Needed: the carriage of a coil winder's traverse, 500 a year. A ball screw drives it, and it pushes a bar that carries the wire guide. All axes lie at one height; y is measured rearward from the screw.

- Ball nut on the left face: body 28 mm, flange 48, six M5 on 38, at 0° and ±45° on both sides.
- Ball bushes, 21 × 30 mm, at y −45 and +89.
- Bar, 20 mm, leaving to the right at y +48; an M8 screw from the left pulls it in. It must not turn under 3.4 N m.
- Home flag on top at y +38: M3, 8 and 22 mm from the left face.
- Thrust 200 N, peak 800; the bar presses sideways with up to 145 N.
- Travel 135 mm at 120 mm/s between plates 213 mm apart, with rubber buffers on the rods at both ends.
- Room: 43 mm above and below the axes.

Four bores must be parallel or the carriage jams, so I mill them in one solid block of 6061 and anodise it with the seats left bare. It weighs about 0.55 kg. Steel would make it 1.6 kg, which the drive would have to reverse at every layer.

The block is 168 × 50 × 30 mm. Thirty is the length of the bushes, and 213 − 135 − 30 = 48 mm remain, or 24 mm for the buffers at each end. The height of 50 mm leaves 11 mm of metal above and below the nut's bore.

The ends reach 17 mm past the rods. That gives 6.5 mm of wall at each bush for an M4 set screw, which keeps it from creeping.

The bar enters a seat 20 mm deep, and its M8 screw pulls it against the remaining 10 mm. An M6 set screw from above stops it from turning.

The part in FreeCAD (millimetres):

```python
"""Carriage. The origin lies on the screw's axis, in the left face; x runs rearward (the brief's y), y up and z to the right."""

import math

import FreeCAD as App
import Part
from FreeCAD import Vector


def polar(r, angle, about=(0, 0)):
    return about[0] + r * math.cos(math.radians(angle)), about[1] + r * math.sin(math.radians(angle))


CLEAR = {3: 3.4, 4: 4.5, 5: 5.5, 6: 6.6, 8: 9}
LEAD_IN = 0.5
TRAVERSE_Z = 195
BAR, SCREW, RODS = (218, TRAVERSE_Z), (170, TRAVERSE_Z), [(y, TRAVERSE_Z) for y in (125, 259)]
BAR_D = 20
BAR_SEAT = 20
CARRIAGE_T = 30
CARRIAGE_H = 50
CARRIAGE_EDGE = 17
LM12 = (21, 30)
NUT_SEAT = 28.1
NUT_HOLES = [polar(19, side + a) for side in (0, 180) for a in (-45, 0, 45)]
FLAG_Y = 208
FLAG_HOLES = (8, 22)

UP, DOWN = Vector(0, 0, 1), Vector(0, 0, -1)


def rounded(size, r, height, at=(0, 0)):
    box = Part.makeBox(size[0], size[1], height, Vector(at[0] - size[0] / 2, at[1] - size[1] / 2, 0))
    return box.makeFillet(r, [e for e in box.Edges if e.BoundBox.ZLength > height / 2])


def drill(part, places, normal, d, depth):
    """Holes that go in against the normal of each place."""
    for place in places:
        part = part.cut(Part.makeCylinder(d / 2, depth, Vector(*place), -normal))
    return part


def bored(part, places, normal, d, depth):
    """Seats with a lead-in."""
    part = drill(part, places, normal, d, depth)
    for place in places:
        part = part.cut(Part.makeCone(d / 2 + LEAD_IN, d / 2, LEAD_IN, Vector(*place), -normal))
    return part


rods, bar = [(y - SCREW[0], 0) for y, _ in RODS], (BAR[0] - SCREW[0], 0)

carriage = rounded(
    (rods[1][0] - rods[0][0] + 2 * CARRIAGE_EDGE, CARRIAGE_H), 3, CARRIAGE_T, ((rods[0][0] + rods[1][0]) / 2, 0)
)
carriage = bored(carriage, [(*p, CARRIAGE_T) for p in rods], UP, LM12[0], CARRIAGE_T)  # bush seats LM12
for (x, y), side in zip(rods, (-1, 1)):
    carriage = drill(
        carriage, [(x + side * CARRIAGE_EDGE, y, CARRIAGE_T / 2)], Vector(side, 0, 0), 4, CARRIAGE_EDGE
    )
carriage = bored(carriage, [(0, 0, 0)], DOWN, NUT_SEAT, CARRIAGE_T)  # nut housing 16
carriage = drill(carriage, [(*p, 0) for p in NUT_HOLES], DOWN, 5, 14)
carriage = bored(carriage, [(*bar, CARRIAGE_T)], UP, BAR_D, BAR_SEAT)
carriage = drill(carriage, [(*bar, CARRIAGE_T)], UP, CLEAR[8], CARRIAGE_T)
carriage = drill(
    carriage, [(bar[0], CARRIAGE_H / 2, CARRIAGE_T - BAR_SEAT / 2)], Vector(0, 1, 0), 6, CARRIAGE_H / 2
)
carriage = drill(
    carriage, [(FLAG_Y - SCREW[0], CARRIAGE_H / 2, z) for z in FLAG_HOLES], Vector(0, 1, 0), 3, 9
)

result = carriage.removeSplitter()
Part.show(result)
```
